- A rope sheave turns on a ball bearing in a forked bracket. Two of these parts, one from each side, carry the bearing on the pin and keep it in the middle of the fork.
- Pin: a fixed shoulder screw, nominally 10 mm in diameter.
- Bearing: bore 12 mm, 8 mm wide, sealed. The face of its inner ring reaches to 17 mm diameter; beyond that are the seal and the turning outer ring, which must not be touched.
- Fork: slot 14 mm wide, with the bearing's middle on the slot's middle.
- Load: up to 1,200 N across the pin if the rope snags.
- The sheave, with bearing and both parts in place, must drop into the slot without force.
- 600 a year, used among mortar dust and water.

Between a 10 mm pin and a 12 mm bearing bore there is only 1 mm of wall, so the part has to be accurate more than it has to be strong. At 1,200 N the pair presses on the pin with 1,200 / (10 × 13.5) = 9 N/mm², which is little for C45.

Each sleeve is a small stepped ring. The narrow end, 11.99 mm in diameter and 3.9 mm long, fills just under half the bearing, so the two never meet and both shoulders seat on the inner ring. The wide foot is 15.94 mm across and stays clear of the seal.

The foot is 2.85 mm thick. Both feet and the bearing make 13.7 mm, which drops into the 14 mm slot with 0.3 mm to spare. The sleeve is turned from bar and the bore reamed. Bare C45 would rust among water and mortar, so the sleeve is then zinc-plated, 5 µm thick. That adds 0.01 mm to the narrow end's diameter and takes 0.01 mm from the bore's, so before plating the narrow end is turned to 11.98 mm and the bore reamed to 10.02 mm, which leaves 10.01 mm for the pin. A 0.5 mm chamfer leads it into the bearing.

CAD program (CadQuery, mm):

```python
"""Fork sleeve."""

import cadquery as cq

CLEVIS_PIN = 10
SHEAVE_BEARING = (12, 28, 8)
PILOT_D = 16
BRACKET_SLOT = 14


def turned(profile):
    """Revolves a half section, given as (radius, z), about z."""
    return cq.Workplane("XZ").polyline(profile).close().revolve(360, (0, 0), (0, 1))


def sleeve_profile(foot, seat):
    """A foot that bears on the inner ring only, and the ring's seat."""
    wide, r = PILOT_D / 2 - 0.03, SHEAVE_BEARING[0] / 2 - 0.005
    return [(wide, 0), (wide, foot), (r, foot), (r, foot + seat - 0.5), (r - 0.5, foot + seat)]


FORK_SLEEVE_H = (BRACKET_SLOT - SHEAVE_BEARING[2]) / 2 - 0.15
FORK_SLEEVE = sleeve_profile(FORK_SLEEVE_H, SHEAVE_BEARING[2] / 2 - 0.1)
profile = FORK_SLEEVE
d = CLEVIS_PIN

bush = turned([(d / 2, 0), *profile, (d / 2, profile[-1][1])])

result = bush
```
